Each of a small drone's four legs ends in a bare aluminium hexagon, 5 mm across flats, with an M3 threaded hole 8 mm deep on its axis, and needs a soft foot that spares floors and grips wet ground. The foot is fitted by hand without tools, must stay on through rough landings of 82.5 N per leg, and may add up to 3 mm to the leg's length and nothing to its width; 12,000 are needed a year.

Hand fitting into an existing thread suggests a soft stem with barbs, so pad and stem are one TPE moulding. At 12,000 a year a small mould is worthwhile.

The pad is 5 mm across, the same as the leg's flats, and 2 mm thick. It cushions contact but is too thin to count as a shock absorber. Its rim has 3° of draft and its lower edge a 0.8 mm radius.

The stem is 2.4 mm thick, to pass the thread's 2.5 mm core, and 4.5 mm long, well inside the 8 mm hole. Two barbs of 3.1 mm squeeze into the thread and resist pulling out; how firmly is to be tested. A tip of 1.9 mm finds the hole.

The mould parts at the top of the pad. The barbs are undercuts there, but they stand out only 0.35 mm with sloping undersides, so the soft material can be stripped from the mould without slides.

The model, in FreeCAD:

```python
"""Foot. A soft pad below z = 0, with its barbed stem above."""

import math
import FreeCAD as App
import Part
from FreeCAD import Vector

FOOT_D, FOOT_H, FOOT_EDGE_R, FOOT_DRAFT = 5, 2, 0.8, 3
STEM_D, STEM_L, STEM_TIP_D = 2.4, 4.5, 1.9
BARB_D, BARB_L, BARB_LAND, BARB_COUNT = 3.1, 1.5, 0.3, 2  # squeezed into the leg's lower thread

sole = FOOT_D / 2 - FOOT_H * math.tan(math.radians(FOOT_DRAFT))
stem, barb = STEM_D / 2, BARB_D / 2
section = [(0, -FOOT_H), (sole, -FOOT_H), (FOOT_D / 2, 0), (stem, 0)]
for k in range(BARB_COUNT, 0, -1):
    z = STEM_L - k * BARB_L
    section += [(stem, z), (barb, z + barb - stem), (barb, z + barb - stem + BARB_LAND)]
section += [(STEM_TIP_D / 2, STEM_L), (0, STEM_L), (0, -FOOT_H)]

profile = Part.Face(Part.makePolygon([Vector(x, 0, z) for x, z in section]))
part = profile.revolve(Vector(0, 0, 0), Vector(0, 0, 1), 360)

sole_edges = [
    e for e in part.Edges
    if abs(e.CenterOfMass.z + FOOT_H) < 1e-4 and e.Length > FOOT_D
]
result = part.makeFillet(FOOT_EDGE_R, sole_edges)
Part.show(result)
```
